The roof of a racing quadcopter carries the battery and ties all the frame's posts together. Measure from the middle of the board stack, x toward the tail, with every point mirrored in y.

- M3-threaded posts: (-110, 19), (-31.6, 28.5), (33.1, 26.4), (93.5, 16.5).
- Action-camera tray: 4 mm holes at (-92.5, 27.5) and (-64, 31).
- Propeller discs, 89 mm in radius, just above plate level: axes at (-87.4, 126.4) and (100.4, 116.7). Stay at least 4 mm away.
- Nose camera: pivot at x = -98, 15.25 mm below the plate. Its 14 mm lens reaches 16 mm ahead and tilts up to 45 degrees.
- Two 4.2 mm battery leads rise at the tail, near the centre line.
- Straps pass round the plate between the four middle posts.

Battery and payload press with up to 86 N between those posts. Screw ends lie 2.5 mm below. Build rate: 3,000 a year.

Routed carbon-fibre laminate, 2 mm thick, is enough. Taken as a beam of 64.7 mm between the middle posts, with 23.6 mm of solid width, it bears 88 MPa under 86 N and, at 60 GPa, sags about 0.5 mm, well short of the screw ends.

Four ears of 4.5 mm radius carry the tray holes. They keep 2.5 mm of laminate round each hole and stay 4.8 mm from the blade tips. The nose is forked, because the lens at 45 degrees rises 16 sin 45 + 7 cos 45 = 16.3 mm above its pivot, past the plate's underside. The fork runs back to x = -75. A notch in the tail lets the battery leads up.

Between the middle posts the sides draw in to 40.6 mm wide over 40 mm of length, which gives the straps a seat that they cannot slide out of. Twelve slanted slots save about 2.5 g. Window corners are 1.1 mm or more in radius, for a 2 mm cutter.

The part in build123d (millimetres):

```python
"""Top plate."""

import math
from build123d import *

BUTTON_HEAD = 1.65  # the craft rests on the heads of its M3 screws
PLATE_T = 2
ARM_T = 6
Z_LOWER = BUTTON_HEAD
Z_ARM = Z_LOWER + PLATE_T
Z_MIDDLE = Z_ARM + ARM_T
M3_CLEAR = 3.2
WINDOW_R = 1.1  # corners that the 2 mm router bit leaves
STACK_PITCH = 30.5
FRONT_SWEEP = 57
REAR_SWEEP = 50
ARM_POST_HOLE = (20, -6.5)
NOSE_POST, TAIL_POST = (-110, 19), (93.5, 16.5)
ACTION_HOLES, ACTION_D = ((-92.5, 27.5), (-64, 31)), 4
EAR_R = 4.5  # leaves the blade tips 4.8 mm
CHEVRON_FIRST, CHEVRON_PITCH, CHEVRON_W = -37.5, 20, 8.5
CHEVRON_WIDE, CHEVRON_NARROW = (5.5, 15), (4, 11)  # from and to, across the plate


def both(*points):
    """Each point, and its twin across the centre line."""
    return [(x, side * y) for x, y in points for side in (-1, 1)]


def square(pitch, x=0):
    return both((x - pitch / 2, pitch / 2), (x + pitch / 2, pitch / 2))


def arm_place(root, heading, flipped):
    return Pos(*root, Z_ARM + ARM_T / 2) * Rot(0, 0, heading) * Rot(180 * flipped, 0, 0)


STACK = square(STACK_PITCH)
CORNERS = {"front left": (STACK[0], FRONT_SWEEP - 180, False, -1, -12),
           "front right": (STACK[1], 180 - FRONT_SWEEP, True, 1, -12),
           "rear right": (STACK[3], REAR_SWEEP, False, -1, 1.5),
           "rear left": (STACK[2], -REAR_SWEEP, True, 1, -7.5)}
ARMS = [arm_place(*corner[:3]) for corner in CORNERS.values()]


def on_arm(k, x, y, z=0):
    """A point of arm k, z above its upper face."""
    p = (ARMS[k] * Pos(x, y)).position
    return p.X, p.Y, Z_MIDDLE + z


MID_POSTS = [on_arm(k, *ARM_POST_HOLE)[:2] for k in range(4)]


def contour(bends):
    """A face bounded by arcs (x, y, r) and the tangents between them, anticlockwise; r < 0 is a hollow bend."""
    ends = []
    for (x0, y0, r0), (x1, y1, r1) in zip(bends, bends[1:] + bends[:1]):
        way = math.atan2(y1 - y0, x1 - x0) - math.asin((r1 - r0) / math.hypot(x1 - x0, y1 - y0))
        out = Vector(math.sin(way), -math.cos(way))
        ends.append((Vector(x0, y0) + out * r0, Vector(x1, y1) + out * r1, Vector(math.cos(way), math.sin(way))))
    edges = []
    for (a, b, way), (c, _, _) in zip(ends, ends[1:] + ends[:1]):
        edges += [Edge.make_line(a, b), Edge.make_tangent_arc(b, way, c)]
    return Face(Wire(edges))


def symmetric(half):
    """The contour whose +y half is given from tail to nose."""
    return contour(half + [(x, -y, r) for x, y, r in half[::-1] if y])


def window(corners, r=WINDOW_R):
    face = Face(Wire.make_polygon(corners))
    face = face.fillet_2d(r, face.vertices())
    return face if face.normal_at().Z > 0 else -face


def twin_windows(corners, r=WINDOW_R):
    return [window([(x, side * y) for x, y in corners], r) for side in (-1, 1)]


def chevron_corners(count):
    slots = []
    for k in range(count):
        x, (y0, y1) = CHEVRON_FIRST + k * CHEVRON_PITCH, CHEVRON_WIDE if k < 3 else CHEVRON_NARROW
        slots += [[(x, side * y0), (x + CHEVRON_W, side * y0), (x + CHEVRON_W + y1 - y0, side * y1), (x + y1 - y0, side * y1)] for side in (-1, 1)]
    return slots


def chevrons(count):
    return [window(corners) for corners in chevron_corners(count)]


with BuildPart() as plate:
    with BuildSketch():
        add(symmetric([(88, 0, -6), (*TAIL_POST, 4.2), (62, 45.5, -30), (46, 24.3, -8), (*MID_POSTS[2], 4), (21, 28.3, -8),
                       (-19, 28.3, -8), (*MID_POSTS[1], 4), (-42, 24, -4), (-54, 24, -4), (*ACTION_HOLES[1], EAR_R),
                       (-78, 29.5, -8), (*ACTION_HOLES[0], EAR_R), (*NOSE_POST, 4.2), (-95, 17, -3), (-91, 0, -16)]))
        add(chevrons(6), mode=Mode.SUBTRACT)
        add(twin_windows([(-60, 9.7), (-44, 9.7), (-38, 15.3), (-56.5, 15.3)]), mode=Mode.SUBTRACT)
        add(twin_windows([(-74, 8.5), (-68.5, 6.3), (-64.3, 11.3), (-72.5, 17.5)], 1.5), mode=Mode.SUBTRACT)
        add(window([(-61.5, -4.6), (-49.5, -4.6), (-53, 0), (-49.5, 4.6), (-61.5, 4.6)]), mode=Mode.SUBTRACT)
    extrude(amount=PLATE_T)
    with Locations(*both(NOSE_POST, TAIL_POST), *MID_POSTS):
        Hole(M3_CLEAR / 2)
    with Locations(*both(*ACTION_HOLES), (-68, 0)):
        Hole(ACTION_D / 2)

result = plate.part
```
